- Fills the top of a drone's hollow landing leg, from its nose back to the metal pin on which the leg hangs. It ties the two skins to that pin.
- Datum: the leg's nose at its top end; distances aft.
- Skins: 1.5 mm thick, symmetric. The room between them is 17.8 mm wide at most and about 14 mm at the pin. The nose slopes back by 3 mm over the first 12 mm down.
- Pin: 12 mm across, upright, with its axis at 88 mm. A separate rib closes the leg behind it.
- Load: 71 N fore and aft between skins and pin on a hard landing.
- Splashed by rain.
- Two per craft, 240 a year.

The pin nearly fills the leg: 12 mm in about 14 mm. A rib that passed round it would have less than 1 mm of wood on each side. So this piece stops 3 mm ahead of the pin's axis, and a round notch in its rear edge fits the pin. The tips beside the notch are then about 1.7 mm thick.

It is laser-cut from 12 mm plywood, about 80 mm long. That height gives the skins a broad band of glue and the pin a long seat: 71 N on 10.5 x 12 mm is 0.6 MPa.

The laser cuts square edges but the leg tapers, so the outline is the largest that fits at both faces, less 0.1 mm for glue.

CAD program (CadQuery, mm):

```python
"""Leg head. The leg's head ahead of its pin (toward = -1), or the rib behind it (toward = 1): the pin fills the room between the skins.

x points down the leg, from the middle of the plywood's thickness, 6 mm under the leg's top end; y aft from the leg's nose at that end; z across the leg.
"""

import math
import cadquery as cq

UPPER, LOWER = 1, -1
SHELL = 1.5
GLUE = 0.1
LIP = 0.5


class Panel:
    """A lifting surface in its own frame: x along the span, y along the chord, z across it."""

    def __init__(self, rows, camber, wall):
        self.rows = rows  # x, leading edge, trailing edge, thickness inside the skins
        self.camber = camber
        self.wall = wall


LEG = Panel(((0, 0, 145, 17.5), (278, 76, 152, 10)), 0, SHELL)
LEG_AT = (0, 462, -15)
LEG_PIN = 12
LEG_PIN_Y = 550
LEG_HEAD = 12


def between(rows, at):
    """The row at any place, on curves that pass through the given rows and never overshoot them."""
    rates = [[(v - u) / (b[0] - a[0]) for u, v in zip(a, b)] for a, b in zip(rows, rows[1:])]
    slopes = [rates[0], *([2 * p * q / (p + q) if p * q > 0 else 0 for p, q in zip(a, b)] for a, b in zip(rates, rates[1:])), rates[-1]]
    k = max(0, min(len(rows) - 2, sum(r[0] <= at for r in rows) - 1))
    h = rows[k + 1][0] - rows[k][0]
    t = (at - rows[k][0]) / h
    return [(1 + 2 * t) * (1 - t) ** 2 * a + t * (1 - t) ** 2 * h * p + t * t * (3 - 2 * t) * b + t * t * (t - 1) * h * q
            for a, b, p, q in zip(rows[k], rows[k + 1], slopes[k], slopes[k + 1])]


def end_way(points):
    """The direction in which a curve through the points ends."""
    a, b, c = (cq.Vector(*p) for p in points[-3:])
    return (a - b * 4 + c * 3) * 0.5


def ordinate(u, thickness, camber, side):
    """A NACA four-digit section of chord 1."""
    half = 5 * thickness * (0.2969 * math.sqrt(u) - 0.126 * u - 0.3516 * u ** 2 + 0.2843 * u ** 3 - 0.1036 * u ** 4)
    return camber * ((0.8 * u - u * u) / 0.16 if u < 0.4 else (0.2 + 0.8 * u - u * u) / 0.36) + side * half


def panel_row(panel, x):
    """Leading edge, trailing edge and thickness over chord, inside the skins."""
    _, lead, trail, thickness = between(panel.rows, x)
    lead, trail = lead + panel.wall, trail - panel.wall - LIP
    return lead, trail, thickness / (trail - lead)


def panel_z(panel, x, y, side):
    """The height of a skin's inner face."""
    lead, trail, thickness = panel_row(panel, x)
    u = min(max((y - lead) / (trail - lead), 0), 1)
    return (trail - lead) * ordinate(u, thickness, panel.camber, side) + side * LIP * u


def rib_outline(panel, x, thickness):
    """A rib inside both skins, from the nose to where it gets too thin."""
    faces = (x - thickness / 2, x + thickness / 2)
    height = lambda y, side: side * (min(side * panel_z(panel, face, y, side) for face in faces) - GLUE)
    nose = max(panel_row(panel, face)[0] for face in faces) + 0.6
    end = nose + 30
    while height(end + 1, UPPER) - height(end + 1, LOWER) > 3.5:
        end += 1
    ys = [nose + (end - nose) * (1 - math.cos(k * math.pi / 24)) for k in range(1, 13)]
    top, under = ([(nose, 0), *[(y, height(y, side)) for y in ys]] for side in (UPPER, LOWER))
    rise = cq.Vector(0, (top[1][1] - under[1][1]) / 2)
    steps = list(range(len(top)))
    return (
        cq.Workplane("YZ")
        .spline(under[::-1], tangents=[end_way(under) * -1, rise], parameters=steps, scale=False)
        .spline(top, tangents=[rise, end_way(top)], parameters=steps, scale=False)
        .close()
    )


toward = -1

pin_y = LEG_PIN_Y - LEG_AT[1]
pin = cq.Workplane("YZ").center(pin_y, 0).circle(LEG_PIN / 2 + 0.05).extrude(LEG_HEAD, both=True)
beyond = (
    cq.Workplane("YZ")
    .center(pin_y + toward * (LEG_PIN / 4 - 100), 0)
    .rect(200, 40)
    .extrude(LEG_HEAD, both=True)
)

result = (
    rib_outline(LEG, LEG_HEAD / 2, LEG_HEAD)
    .extrude(LEG_HEAD / 2, both=True)
    .cut(beyond)
    .cut(pin)
)
```
